- Job: hold one guide rod and one spring of a sprung drive wheel to a cart's chassis. Two face each other across each wheel unit.
- Datum: the wheel's axle; distances run along the cart, heights are up.
- Guide rod: 20 mm, upright, at 108, tapped M10 at both ends. With a 1 mm shim it fills -39 to +204. The wheel's carrier fixes the rods' spacing, so each must be able to shift by 1 mm before it is tightened.
- Spring: its axis at 59, its upper seat at +204. It pushes up with 620 N at full bump. An M10 screw holds its guide from above.
- In a skidding stop the ground drags the wheel along the cart with 860 N, 130 below the datum. That puts 600 N on each rod's lower end.
- Chassis: an upright steel face at 147, shimmed by about 2, with 9 mm holes at heights 64 and 182, 12 each side of the rod's plane.
- Room: the tyre's flank is 35 outboard of that plane; a deck lies at +226. The wheel's carrier reaches out to 128 and slides on the rod between -31 and +192. TPU rings 34 across, glued to this part round the rod's ends, stop it: 8 thick below, 12 above.
- 200 a year, indoors.

Rod ends, spring seat and chassis face lie on three sides of the wheel's carrier, so one U of plate joins them with two bends. It is 10 mm S235, laser cut, bent and zinc plated. The rod's holes are drilled in line after bending, because bends scatter.

The web stands at 145 mm, which leaves the 2 mm shim. The upper arm reaches in to 37 mm to cover the spring, the lower one only to 86 mm for the rod. Holes of 12 mm for the rod's M10 screws give the 1 mm of float.

The plate is 46 mm wide, 23 mm each side of the rod, so 12 mm remain to the tyre. Four M8 threads in the web take the chassis bolts and leave 30 mm of width, or 500 mm³. The spring gives 620 x 81 / 500 = 100 MPa at the upper pair, and a skidding stop 600 x 108 / 500 = 130 MPa at the lower.

The part in CadQuery (millimetres):

```python
"""Hanger. The origin is on the wheel's axle, in the rod's plane; x runs along the cart, y is up and z runs across the cart."""

import cadquery as cq

BUMP = 28
DROOP = 40
HANGER_X = 145
CARRIER_Z = 212
CARRIER_T = 40
ROD_X = 108
ROD_Z = CARRIER_Z + CARRIER_T / 2
EAR = (9, 164)
HANGER_T = 10
HANGER_Z = (209, 255)
DROOP_T = 8
BUMP_T = 12
ROD_Y = (EAR[0] - DROOP - DROOP_T, EAR[1] + BUMP + BUMP_T)
ROD_HOLE = 12
HANGER_ROWS = (182, 64)
HANGER_PITCH = 24
HANGER_BOLTS = [(y, s * HANGER_PITCH / 2) for y in HANGER_ROWS for s in (-1, 1)]
SPRING_X = 59

y0, y1 = ROD_Y[0] - HANGER_T, ROD_Y[1] + HANGER_T

# The folded sheet, with inner bend radius HANGER_T
hanger = (
    cq.Workplane("XY", origin=(0, 0, HANGER_Z[0] - ROD_Z))
    .polyline([
        (ROD_X - 22, y0),
        (HANGER_X, y0),
        (HANGER_X, y1),
        (SPRING_X - 22, y1),
        (SPRING_X - 22, ROD_Y[1]),
        (HANGER_X - HANGER_T, ROD_Y[1]),
        (HANGER_X - HANGER_T, ROD_Y[0]),
        (ROD_X - 22, ROD_Y[0]),
    ])
    .close()
    .extrude(HANGER_Z[1] - HANGER_Z[0])
    .edges("|Z and >>X[-2]").fillet(HANGER_T)
    .edges("|Z and >X").fillet(2 * HANGER_T)
)

# Rod holes through both flanges, spring hole through the top one only
hanger = (
    hanger
    .copyWorkplane(cq.Workplane("XZ", origin=(0, y1, 0)))
    .pushPoints([(ROD_X, 0)]).circle(ROD_HOLE / 2).cutBlind(y1 - y0)
    .pushPoints([(SPRING_X, 0)]).circle(10.5 / 2).cutBlind(HANGER_T)
)

# Bolt holes through the web
hanger = (
    hanger
    .copyWorkplane(cq.Workplane("YZ", origin=(HANGER_X, 0, 0)))
    .pushPoints(HANGER_BOLTS).circle(8 / 2).cutBlind(-HANGER_T)
)

result = hanger
```
